On the side of a robot's lower arm a 46 mm cable sleeve is held at two places, and each place needs a smooth seat between sleeve and arm. The arm offers a raised pad, left as cast, about 74 mm across the sleeve and 54 mm along it. It has four M5 threads, 60 mm apart across the sleeve and 34 mm along it. At one of the two places an M8 thread for accessories opens level with the pad, 39 mm across the sleeve and 44 mm along it from the pad's middle. Two bought saddle clamps, 72 mm wide over their feet, go on top and share those screws. The sleeve drags and flexes as the arm swings; allow 100 N on the seat's edge. Yearly need: 240.

The cast pad is rough and short, so the seat has to bridge it and carry the sleeve a little beyond. A flat plate does that, and laser-cut mild steel with black paint is the cheapest way to get one.

I make it 72 mm wide, the same as the saddles' feet, and 92 mm long. It then reaches about 19 mm past the pad at each end, and the sleeve bends over the plate and not over the casting's edge. At 3 mm thick, 100 N on that overhang gives 100 × 19 / 108 = 18 MPa, so it stays flat.

Four 5.5 mm holes at 60 × 34 mm let the saddle screws pass straight into the arm, and the plate needs no fixings of its own. The corners have a 15 mm radius because of the M8 thread. A 3 mm corner would cover 0.9 mm of the hole; at 15 mm the edge stays 7.2 mm from the thread's middle and clears a 13 mm screw head. All four are alike, so the plate fits at both places and either way round.

A square laser-cut edge would chafe the sleeve where it drags and flexes over the plate's ends. The upper edge is therefore rounded to 1 mm all the way round before painting, and the plate goes on with that edge toward the sleeve. The saddles' feet overhang the rounding by 1 mm at each side, just outside their screws' 8.5 mm heads.

The part in FreeCAD (millimetres):

```python
"""Clamp plate."""

import FreeCAD as App
import Part
from FreeCAD import Vector

CLEAR = {3: 3.4, 4: 4.5, 5: 5.5, 6: 6.6, 8: 9, 10: 11, 12: 13.5, 14: 15.5, 16: 17.5}


def corners(w, h):
    return [(i * w / 2, j * h / 2) for i, j in ((-1, -1), (1, -1), (1, 1), (-1, 1))]


SADDLE_PITCH = 60
CLAMP_PLATE, CLAMP_T, SADDLE_GAP = (72, 92), 3, 34

# the corners clear an M8 thread in the arm, and the rounded edge spares the sleeve
width, length = CLAMP_PLATE
plate = Part.makeBox(width, length, CLAMP_T, Vector(-width / 2, -length / 2, 0))
plate = plate.makeFillet(15, [e for e in plate.Edges if abs(e.CenterOfMass.z - CLAMP_T / 2) < 1e-4])
plate = plate.makeFillet(1, [e for e in plate.Edges if abs(e.CenterOfMass.z - CLAMP_T) < 1e-4])

# Screw holes
holes = [Part.makeCylinder(CLEAR[5] / 2, CLAMP_T + 2, Vector(x, y, -1)) for x, y in corners(SADDLE_PITCH, SADDLE_GAP)]
plate = plate.cut(holes)

result = plate
Part.show(result)
```
